We need 5,000 a year of the flexing toothed cup for a 50:1 strain wave gear, which takes 23 N m in repeated peaks, 48 N m in a crash and about 3 billion bends. Depths count from the unit's output face: the cup bolts to a flange at 14 mm, which has a Ø11 H6 centring bore, 4 mm deep, and eight M4 threads, 8 mm deep, on Ø19.5 for 8 mm long screws. A ball bearing of Ø41.692, from 21.7 to 26.2 mm, slides in and lifts the rim by 0.32 mm at 23.95 mm on one axis, lowering it as much on the other; around it stands a fixed ring of 102 teeth, 20 to 26.5 mm deep, with tip radius 21.70 and root radius 22.2 mm, through which the unsprung cup must pass.

Three billion bends mean staying below the fatigue limit, so I take 42CrMo4 at 36 to 40 HRC, peened. The bar is heat-treated first and bored while the wall is thick. The wall is then thinned on a plug, and the teeth are hobbed there.

- **Wall and diaphragm:** the wall is 0.2 mm. The diaphragm thins from 0.3 mm at the boss to 0.15 mm at Ø35, where 23 N m gives 80 MPa of shear.
- **Teeth:** a 50:1 ratio against 102 needs 100, at module 0.4. Their 21.69 mm tip radius passes the ring by 0.01 mm. Their roots stand 0.2 mm above the wall, so the hob runs off freely.
- **Cone:** the sprung cup opens outwards, 0.10 mm more at its end than over the balls, so the hob is fed in by that much.
- **Boss:** it is 1.7 mm thick, which leaves 6.3 mm of screw in the thread. At 5.6 kN each, friction holds 65 N m. A ground pilot does the centring.

CAD program (CadQuery, mm):

```python
"""Flexspline. The short cup: pilot, bolting boss, diaphragm, thin wall and toothed rim."""

from math import atan2, cos, degrees, hypot, pi, radians, sin, tan
import cadquery as cq

REAR_Z = 24.5  # rear mounting face
LENGTH = 26.5
EDGE = 0.3  # broken edges and lead-ins
M4 = dict(d=4.0, pitch=0.7, core=3.3, clear=4.5, head=7.0, key=3.0)
BEARING_REAR_Z = 14.0
CENTRE_D = 11.0
CUP_PCD = 19.5
CUP_SCREWS = 8
CUP_BORE_D, CUP_WALL, CUP_CORNER_R = 41.7, 0.2, 0.8
BOSS_D, BOSS_T, BOSS_FILLET = 27.2, 1.7, 0.5
CUP_PILOT_L, CUP_PILOT_PLAY, CUP_HOLE_D = 2.5, 0.004, 9.0  # h6, ground with the teeth's tips; it centres the cup in the flange
TAPER_T, TAPER_D, DIAPHRAGM_T = 0.3, 35.0, 0.15
CUP_FLOOR_Z = BEARING_REAR_Z + BOSS_T
CUP_TEETH_Z, CUP_RAMP, CUP_LEAD_IN = 21.0, 1.0, 0.1
CAM_Z = REAR_Z + 1.7
WAVE_W = 4.5
BALL_Z = CAM_Z - WAVE_W / 2
WAVE = 0.32  # how far the cup's rim rises over the balls on the long axis, and sinks on the short one
END_RELIEF = round(WAVE * (LENGTH - BALL_Z) / (BALL_Z - CUP_FLOOR_Z), 2)
CUP_TEETH = 100
MODULE, PRESSURE_ANGLE, SHIFT = 0.4, 20.0, 4.375
HOB_ADDENDUM, HOB_TIP_R = 1.25 * MODULE, 0.2 * MODULE  # its rounded tip leaves a long, hollow foot on each tooth
CUP_ROOT_R = MODULE * (CUP_TEETH / 2 + SHIFT) - HOB_ADDENDUM
RING_TIP_R = 21.7
CUP_TIP_R = RING_TIP_R - 0.01  # sprung, the teeth stand 0.31 deep in mesh over the balls and 0.41 at the open end


def polar(r, angle):
    return (r * cos(radians(angle)), r * sin(radians(angle)))


def cup_flank(relief):
    """(radius, angle from the middle of the gap) up a flexspline flank, as the hob leaves it when fed in by relief."""
    alpha, rolling_r, root = radians(PRESSURE_ANGLE), MODULE * CUP_TEETH / 2, CUP_ROOT_R - relief
    flat = pi * MODULE / 4 - HOB_ADDENDUM * tan(alpha) - HOB_TIP_R * (1 - sin(alpha)) / cos(alpha)
    # Points of the hob's tooth, as (half width, height, slope of the normal): round its tip, then up its straight side
    hob = [(flat + HOB_TIP_R * cos(a), HOB_TIP_R * (1 - sin(a)), a) for a in map(radians, (90, 55, 40, 31, 25, PRESSURE_ANGLE))]
    hob += [(hob[-1][0] + rise * tan(alpha), hob[-1][1] + rise, alpha) for rise in (MODULE / 4, MODULE / 2, 3 * MODULE / 4)]
    flank = []
    for width, height, slope in hob:
        lead = (root + height - rolling_r) / tan(slope)
        flank.append((hypot(lead, root + height), degrees((width + lead) / rolling_r - atan2(lead, root + height))))
    return flank


def cup_gap(relief, z):
    """One gap of the flexspline on +X, from its root to past the tips."""
    side = [polar(*point) for point in cup_flank(relief)]
    other = [(x, -y) for x, y in reversed(side)]
    return (
        cq.Workplane("XY", origin=(0, 0, z))
        .moveTo(*side[0])
        .spline(side[1:], includeCurrent=True)
        .lineTo(*other[0])
        .spline(other[1:], includeCurrent=True)
        .close()
        .val()
    )


def rims(part, *places):
    """The round edges at these (r, z)."""
    return part.edges("%CIRCLE").filter(
        lambda edge: any(abs(edge.radius() - r) + abs(edge.Center().z - z) < 1e-4 for r, z in places)
    )


bore, skin, boss, hole = CUP_BORE_D / 2, CUP_BORE_D / 2 + CUP_WALL, BOSS_D / 2, CUP_HOLE_D / 2
pilot, pilot_z = (CENTRE_D - CUP_PILOT_PLAY) / 2, BEARING_REAR_Z - CUP_PILOT_L
foot, back, ramp_z = CUP_FLOOR_Z - TAPER_T, CUP_FLOOR_Z - DIAPHRAGM_T, CUP_TEETH_Z - CUP_RAMP

gap = cq.Solid.makeLoft([cup_gap(0, ramp_z), cup_gap(0, BALL_Z), cup_gap(END_RELIEF, LENGTH)], True)

cup = (
    cq.Workplane("XZ")
    .polyline([(hole, pilot_z), (pilot, pilot_z), (pilot, BEARING_REAR_Z), (boss, BEARING_REAR_Z), (boss, foot), (TAPER_D / 2, back),
               (skin, back), (skin, ramp_z), (CUP_TIP_R, CUP_TEETH_Z), (CUP_TIP_R, LENGTH),
               (bore, LENGTH), (bore, CUP_FLOOR_Z), (hole, CUP_FLOOR_Z)])
    .close()
    .revolve(360, (0, 0, 0), (0, 1, 0))
)
cup = rims(cup, (bore, CUP_FLOOR_Z)).fillet(CUP_CORNER_R)
cup = rims(cup, (skin, back)).fillet(CUP_CORNER_R + CUP_WALL)
cup = rims(cup, (boss, foot)).fillet(BOSS_FILLET)
cup = rims(cup, (bore, LENGTH)).chamfer(CUP_LEAD_IN)
cup = rims(cup, (hole, CUP_FLOOR_Z), (pilot, pilot_z)).chamfer(EDGE)
cup = (
    cup.copyWorkplane(cq.Workplane("XY", origin=(0, 0, CUP_FLOOR_Z)))
    .polarArray(CUP_PCD / 2, 0, 360, CUP_SCREWS)
    .hole(M4["clear"])
)

gaps = [gap.moved(cq.Location((0, 0, 0), (0, 0, 1), 360 / CUP_TEETH * i)) for i in range(CUP_TEETH)]
result = cq.Workplane(obj=cup.val().cut(*gaps)).clean()
```
